On a stone router's moving head, the space between a drive shelf and the rear of the hood needs a floor. It holds the cable chain's end, a sensor box and the hood.

Datum: shelf's top z = 0, its rear edge y = 0, head's middle x = 0.

- Shelf: M6 threads at x = ±75, y = -12 mm; flat to y = -24 mm, but open between x = ±46 mm, which leaves an arm on each side.
- Chain end, hung from below: M6 at x = -17, y = 20 and 64 mm.
- Leads rise in a bundle 24 x 53 mm round x = -70, y = 41 mm.
- Sensor box on top: M4 screws at x = 55, y = 6 and 86 mm.
- Hood: rear wall's inner face at y = 106.5 mm, M5 screws at x = ±75, z = 30 mm; inner width 201 mm.
- Someone may lean on the hood's rear with 200 N.
- There is no room for nuts behind the hood's and the box's screws.
- 200 a year.

Box and hood screws need threads in the part itself, and that sets the thickness. In 6 mm S235 an M5 has seven turns; in 3 mm sheet it would have fewer than four. So it is a laser-cut 6 mm plate, bent once, then tapped and coated with the threads masked.

Strength follows easily. The lead opening lies behind the shelf's left arm, so let the 53 mm of plate over the right arm take everything: 200 N at the rear gives 200 x 106.5 / (53 x 6² / 6) = 67 MPa in bending. From the head's middle, 72.5 mm to the side of that arm, it also twists the plate with 3 x 200 x 72.5 / (53 x 6²) = 23 MPa of shear. Together that is 78 MPa, a third of S235's yield strength of 235 MPa.

The plate laps 24 mm onto the shelf. At the back a 40 mm lip turns up against the hood's wall and takes its two screws from outside. The width of 198 mm leaves the hood 1.5 mm on each side.

The leads pass through an opening of 44 x 66 mm with 8 mm corner radii, which keeps at least 5 mm round the bundle.

CAD program (FreeCAD, mm):

```python
"""Head floor; y = 0 is its front edge, 24 in front of the shelf's rear edge."""

import math

import FreeCAD as App
import Part
from FreeCAD import Vector

UP = Vector(0, 0, 1)
REAR = Vector(0, 1, 0)
PM = (1, -1)
CLEAR = {3: 3.4, 4: 4.5, 5: 5.5, 6: 6.6, 8: 9, 10: 11, 12: 13.5}
COVER_T = 1.5
HEAD_W = 200
HOOD_BACK = 1178
FLOOR_T = 6
FLOOR_LIP = 40
FLOOR_SCREW_X = 75
FLOOR_Y = 1046
CHAIN_SCREW = 22
CHAIN_SCREW_Y = 8
X_CHAIN_Y = 1112
X_CHAIN_MOVING = -25
BOX_SCREWS = (-40, 40)


def drilled(places, d, depth, way):
    """Drills that go in from places on a face that looks along way."""
    return [Part.makeCylinder(d / 2, depth, place, -way) for place in places]


def bent(back, lip, t, r, x):
    """The section of a sheet with its rear edge bent up to the inner radius r."""
    bend = r + t
    y, z = back - bend, bend  # centre of the bend
    c = math.sqrt(0.5)
    outer = Part.Arc(Vector(x, y, 0), Vector(x, y + bend * c, z - bend * c), Vector(x, back, z))
    inner = Part.Arc(Vector(x, back - t, z), Vector(x, y + r * c, z - r * c), Vector(x, y, t))
    edges = [
        Part.LineSegment(Vector(x, 0, 0), Vector(x, y, 0)).toShape(),
        outer.toShape(),
        Part.LineSegment(Vector(x, back, z), Vector(x, back, lip)).toShape(),
        Part.LineSegment(Vector(x, back, lip), Vector(x, back - t, lip)).toShape(),
        Part.LineSegment(Vector(x, back - t, lip), Vector(x, back - t, z)).toShape(),
        inner.toShape(),
        Part.LineSegment(Vector(x, y, t), Vector(x, 0, t)).toShape(),
        Part.LineSegment(Vector(x, 0, t), Vector(x, 0, 0)).toShape(),
    ]
    return Part.Face(Part.Wire(edges))


back = HOOD_BACK - COVER_T - FLOOR_Y
FLOOR_SCREWS = [Vector(i * FLOOR_SCREW_X, 12, FLOOR_T) for i in PM]
HEAD_BOX = Vector(55, 1116 - FLOOR_Y, FLOOR_T)
HOOD_REAR_SCREWS = [Vector(i * FLOOR_SCREW_X, back, FLOOR_LIP - 10) for i in PM]
HEAD_WAY_X = X_CHAIN_MOVING - 45
X_CHAIN_SCREWS = [Vector(X_CHAIN_MOVING + CHAIN_SCREW_Y, X_CHAIN_Y - FLOOR_Y + i * CHAIN_SCREW, FLOOR_T) for i in PM]

half = HEAD_W / 2 - 1
floor = bent(back, FLOOR_LIP, FLOOR_T, FLOOR_T, -half).extrude(Vector(2 * half, 0, 0))

way = Part.makeBox(44, 66, FLOOR_T, Vector(HEAD_WAY_X - 44 / 2, X_CHAIN_Y - FLOOR_Y - 66 / 2, 0))
way = way.makeFillet(8, [e for e in way.Edges if e.BoundBox.ZLength > FLOOR_T / 2])

cuts = [way]
cuts += drilled(FLOOR_SCREWS + X_CHAIN_SCREWS, CLEAR[6], FLOOR_T, UP)
cuts += drilled(HOOD_REAR_SCREWS, 5, FLOOR_T, REAR)
cuts += drilled([HEAD_BOX + Vector(0, y, 0) for y in BOX_SCREWS], 4, FLOOR_T, UP)

result = floor.cut(cuts).removeSplitter()
Part.show(result)
```
